- The body of a red toy soda can that a child pushes into a launcher, either end first, and shoots out again.
- Datum: the end that goes in first.
- The launch tube narrows from 14 mm at the mouth to 13.5 mm inside. A loaded can has 19.2 mm from the striker to the front of the port.
- A springy tongue in the tube stands in to 5.75 mm from the axis. It must hold the can lightly at 2.9 mm from the datum, and let it go 1.5 mm deeper while loading.
- The striker is a blade 3.6 mm wide that pushes on the end with up to about 5 N.
- A separate base plugs one end: 9.1 mm across and 2.3 mm deep.
- The other end should look like a can's lid with a pull tab.
- It hits floors and walls at about 4 m/s.
- 100,000 a year.

At 13 mm across and 18 mm long, the can runs freely in the tube and ends 1.2 mm inside the port. ABS takes the knocks and comes in red.

The tongue needs a groove. Mine is 11.4 mm across from 2.6 to 4.7 mm, long enough for the 1.5 mm of extra travel, and its 30° flanks let the tongue ride out under a light push. There is one at each end, so the child can load the can either way round, and the grooves also look like a can's necks.

A solid plug would sink and cool slowly. I core it from the open end with a 9.2 mm bore that tapers to 8.8 mm at the lid. This leaves 1.1 mm under the groove by the open end, 1.3 mm under the other and a 1.4 mm lid, and the base is bonded into that bore.

The grooves prevent a pull along the axis, so the mould parts lengthwise, with one slide for the bore and one for the lid. The pull tab lies 0.1 mm below the rim, safe from scuffing.

CAD program (build123d, mm):

```python
"""Can. Its open end stands on z = 0. A groove near each end takes the tube's tongue, and is wide enough for the extra travel in loading."""

from math import radians, tan
from build123d import *

OVERTRAVEL = 1.5
CAN_R, CAN_L, CAN_WALL, CAN_NECK_R, CAN_NECK_AT, CAN_BASE_T = 6.5, 18, 1.1, 5.7, 2.9, 1.3
DETENT_RAMP = 30


def slope(angle):
    return tan(radians(angle))


low, high, flank = CAN_NECK_AT - 0.3, CAN_NECK_AT + 0.3 + OVERTRAVEL, (CAN_R - CAN_NECK_R) / slope(DETENT_RAMP)
neck = ((CAN_R, 0.4), (CAN_R, low - flank), (CAN_NECK_R, low), (CAN_NECK_R, high), (CAN_R, high + flank))
bore = CAN_NECK_R - CAN_WALL
with BuildPart() as can:
    with BuildSketch(Plane.XZ):
        Polygon((bore, 0), (CAN_R - 0.5, 0.05), *neck, *((r, CAN_L - z) for r, z in neck[::-1]),
                (CAN_R - 0.5, CAN_L), (CAN_R - 1.2, CAN_L), (CAN_R - 1.4, CAN_L - 0.4), (0, CAN_L - 0.4),
                (0, CAN_L - 1.8), (bore - 0.2, CAN_L - 1.8), (bore, CAN_BASE_T + 1), align=None)
    revolve(axis=Axis.Z)
    with BuildSketch(Plane.XY.offset(CAN_L - 0.4)):
        SlotOverall(6, 3)
        with Locations((1.4, 0)):
            Circle(0.8, mode=Mode.SUBTRACT)
    extrude(amount=0.3)

result = can.part
```
